- Body of a servo motor. It grips the stator, sheds about 150 W and joins the two end shields, 132 mm apart.
- Datum: front end face and shaft axis. Socket side 0°, anticlockwise from the rear.
- Stator: 122.2 mm (-0.01/+0.1) outside, 84 long, front at 23. It must hold 25 N m at 110 C.
- Shield spigots: 119.94 in front, 121.94 behind, each 6.5 long with an O-ring. M6 screws at both ends on a 133 circle, at -31° and every 90°.
- M8 mounting bolts with 16 mm washers pass outside it on a 145 circle, at 45° and every 90°.
- Terminal box, 42 square, at 110.5 on the socket side. From there (toward 90°, rearward): M3 (±16, ±16; the screws reach 5 mm in and have sealing washers), 3 mm pegs 2 deep (14.3, -6.7 and -14.3, 6.7), M4 earth screw (-12.5, -1), 14 mm grommet (0, 5.5).
- Room: 130 square.
- 20,000 a year, coolant splash.

The section is the same from end to end, so I extrude it in 6063-T6, saw it a little long, and turn the bores and both end faces, to 132 mm. Fins, bolt clearances and 5 mm screw ports then come free. The ports only need tapping M6, 16 mm deep at each end.

The stator is held by shrinkage alone. A 122 H7 bore is 0.2 mm tight nominally, and still tight at 110 C, where aluminium has outgrown the steel by about 0.13 mm. The front bore is 120, which leaves a 1 mm step at 23 mm for the stack to drop against.

Fin gaps deepen from 1.5 to 9 mm toward the corners, following the bore, so the wall stays between 3.4 and 4 mm, but for 5.7 mm under the deepest gap. They are shallower beside the screw ports. The corner flats stand 8.15 mm from the bolt axes, just clear of the washers. One side keeps a flat strip about 42 mm wide for the terminal box. The body is anodised, with the working faces masked.

The model, in FreeCAD:

```python
"""Housing. Its front end face is z = 0; POWER_Z and STACK_Z count from the motor's mounting face, FLANGE_T ahead of it."""

import math
import FreeCAD as App
import Part
from FreeCAD import Vector

FRAME = 130
FLANGE_T = 14
LEAD_IN = 0.5
THREADS = {3: (0.5, 2.5, 3.4), 4: (0.7, 3.3, 4.5), 6: (1, 5, 6.6)}
HOUSING_L = 132
SIDE_HALF = 43  # each side is twice this wide; the corners are cut back for the mounting bolts
CORNER_FLAT = 5  # leg of the 45 degree flat in each corner; an M8 washer of 16 passes it
FIN_PITCH = 5
FIN_GAP = 3.2
FIRST_GAP = 12.5
GAP_DEPTHS = (1.5, 2.5, 4, 6, 8, 9)
GAP_DEPTHS_AT_COLUMN = (1.5, 2.5, 4, 5, 2.5, 2.5)
STRIP_GAPS = 2  # left out on each side of the flat strip
FLUTES = (53.5, 57.5, 61.5)  # shallow grooves in the corners' walls
FLUTE_W = 2
FLUTE_DEPTH = 1.2
PROFILE_R = 0.5
TIE_CIRCLE = 133
TIE_ANGLE = -31
TIE_THREAD = 16
FRONT_BORE = 120
STATOR_BORE = 122
LEAD_HOLE = 14
LEAD_HOLE_Y = 5.5  # behind the terminal box's middle
CORD_LEAD_IN = (0.5, 1)  # at the housing's mouths: across, along
SOCKET_SCREWS = 32
POWER_Z = 124.5
PEG = (3, 2, 0.2)  # two locate the terminal box on the housing: diameter, depth, play
PEG_CIRCLE = 31.5
PEG_ANGLE = -25
EARTH_AT = (-12.5, -1)  # from the terminal box's middle
STACK_Z = 37


def polar(radius, angle):
    return radius * math.cos(math.radians(angle)), radius * math.sin(math.radians(angle))


def turned(point, angle):
    c, s = polar(1, angle)
    return point[0] * c - point[1] * s, point[0] * s + point[1] * c


TIE_HOLES = [polar(TIE_CIRCLE / 2, TIE_ANGLE + 90 * k) for k in range(4)]
PEGS = [polar(way * PEG_CIRCLE / 2, PEG_ANGLE) for way in (1, -1)]
SOCKET_HOLES = [(a * SOCKET_SCREWS / 2, b * SOCKET_SCREWS / 2) for a, b in ((1, 1), (-1, 1), (-1, -1), (1, -1))]


def socket_hole(point, radius, depth):
    """A hole into the socket side, at (y, z) from the terminal box's middle."""
    y, z = point
    return Part.makeCylinder(radius, depth, Vector(FRAME / 2, y, POWER_Z - FLANGE_T + z), Vector(-1, 0, 0))


def rounded_face(points, radius):
    """A face in XY with all its corners rounded."""
    corners = []
    for i, point in enumerate(points):
        p = Vector(*point, 0)
        u = (Vector(*points[i - 1], 0) - p).normalize()
        v = (Vector(*points[(i + 1) % len(points)], 0) - p).normalize()
        half = u.getAngle(v) / 2
        setback = radius / math.tan(half)
        middle = p + (u + v).normalize() * (radius / math.sin(half) - radius)
        corners.append((p + u * setback, middle, p + v * setback))
    edges = []
    for i, (start, middle, end) in enumerate(corners):
        edges.append(Part.LineSegment(corners[i - 1][2], start).toShape())
        edges.append(Part.Arc(start, middle, end).toShape())
    return Part.Face(Part.Wire(edges))


def frame_outline(finned):
    """The body's section: a square with its corners cut back, with or without fins."""
    top, points = FRAME / 2, []
    for side in range(4):
        quarter = [(SIDE_HALF + CORNER_FLAT, -SIDE_HALF)]
        flutes = [(x + way * FLUTE_W / 2, SIDE_HALF - depth) for x in FLUTES * finned for way, depth in ((-1, 0), (-1, FLUTE_DEPTH), (1, FLUTE_DEPTH), (1, 0))]
        quarter += [(x, -y) for x, y in flutes] + [(top, -SIDE_HALF)]
        first = STRIP_GAPS if side == 0 else 0
        gaps = [(way * (FIRST_GAP + k * FIN_PITCH), depths[k]) for way, depths in ((-1, GAP_DEPTHS_AT_COLUMN), (1, GAP_DEPTHS)) for k in range(first, len(depths))]
        for y, depth in sorted(gaps) * finned:
            quarter += [(top, y - FIN_GAP / 2), (top - depth, y - FIN_GAP / 2), (top - depth, y + FIN_GAP / 2), (top, y + FIN_GAP / 2)]
        quarter += [(top, SIDE_HALF), *flutes[::-1], (SIDE_HALF + CORNER_FLAT, SIDE_HALF)]
        points += [turned(p, 90 * side) for p in quarter]
    return points


def housing_bore():
    """From the rear end to the front: the stator drops in against the step."""
    rear, front, step = STATOR_BORE / 2, FRONT_BORE / 2, STACK_Z - FLANGE_T
    across, along = CORD_LEAD_IN
    return [(rear + across, HOUSING_L), (rear, HOUSING_L - along), (rear, step), (front, step), (front, along), (front + across, 0)]


housing = rounded_face(frame_outline(True), PROFILE_R).extrude(Vector(0, 0, HOUSING_L))

section = [Vector(r, 0, z) for r, z in [(0, HOUSING_L), *housing_bore(), (0, 0), (0, HOUSING_L)]]
bore = Part.Face(Part.makePolygon(section)).revolve(Vector(0, 0, 0), Vector(0, 0, 1), 360)
housing = housing.cut(bore)

# screw ports
housing = housing.cut([Part.makeCylinder(THREADS[6][1] / 2, HOUSING_L, Vector(x, y, 0)) for x, y in TIE_HOLES])
housing = housing.cut([Part.makeCylinder(6 / 2, TIE_THREAD, Vector(x, y, z)) for x, y in TIE_HOLES for z in (0, HOUSING_L - TIE_THREAD)])

socket_holes = [socket_hole((0, LEAD_HOLE_Y), LEAD_HOLE / 2, 10)]
socket_holes += [socket_hole(p, 3 / 2, 10) for p in SOCKET_HOLES]
socket_holes += [socket_hole(EARTH_AT, 4 / 2, 10)]
socket_holes += [socket_hole(p, (PEG[0] + PEG[2]) / 2, PEG[1] + LEAD_IN) for p in PEGS]
housing = housing.cut(socket_holes)

result = housing.removeSplitter()
Part.show(result)
```
